A toy quadcopter's camera looks out through a window in the front of the body.

- The camera is a bought 640 x 480 module with fixed focus, which the window must not shift.
- Its lens barrel is 5.2 mm across, on the window's axis, and ends 1.95 mm behind the seat's front plane.
- The seat is countersunk at 45 degrees, from 9.6 mm across at the front plane to 8.5 mm. The 8.5 mm hole runs on to 1.8 mm depth or more.
- The window is the frontmost point of the body, and the edges of furniture can reach it between the rotors' guards.
- It is fixed for good, and nothing may smear the view.

A flat pane would be simplest, but it would take a knock on its whole face or its edge, so I make a low dome. It stands 1.3 mm out of the seat, in polycarbonate for toughness, moulded between polished faces.

A dome of even wall is a weak lens. To cancel that, the radii must differ by t(1 - 1/n) = 1.1 x (1 - 1/1.585) = 0.41 mm. The outside is 12.0 mm and the inside 11.6 mm, so the camera keeps its focus.

Behind the dome, a 45 degree shoulder fills the countersink and takes a push from the front. A ring 8.3 mm across goes 1.8 mm into the hole, 0.15 mm short of the barrel. It centres the window and gives the glue a wall away from the view. The ring is 6 mm inside, wider than the barrel.

CAD program (build123d, mm):

```python
"""Lens window. A dome of no optical power, so that the camera keeps the focus it is sold with."""

import math
from build123d import *

WALL = 1.1
LENS_D = 9.6
LENS_HOLE = 8.5
LENS_SAG, LENS_RIM, LENS_INDEX = 1, 0.3, 1.585  # polycarbonate
LENS_SEAT = 1.8

crown = LENS_RIM + LENS_SAG
inner_r = ((LENS_D / 2) ** 2 + LENS_SAG**2) / (2 * LENS_SAG) - WALL * (1 - 1 / LENS_INDEX)
with BuildPart() as window:
    with BuildSketch(Plane.XZ):
        with BuildLine():
            grip, inside = LENS_HOLE / 2 - 0.1, LENS_HOLE / 2 - 1.25
            edge = (inside, crown - WALL - inner_r + math.sqrt(inner_r**2 - inside**2))
            TangentArc((0, crown), (LENS_D / 2, LENS_RIM), tangent=(1, 0))
            Line((0, crown), (0, crown - WALL))
            TangentArc((0, crown - WALL), edge, tangent=(1, 0))
            Polyline(edge, (inside, -LENS_SEAT), (grip - 0.3, -LENS_SEAT), (grip, 0.3 - LENS_SEAT), (grip, grip - LENS_D / 2), (LENS_D / 2, 0), (LENS_D / 2, LENS_RIM))
        make_face()
    revolve(axis=Axis.Z)

result = window.part
```
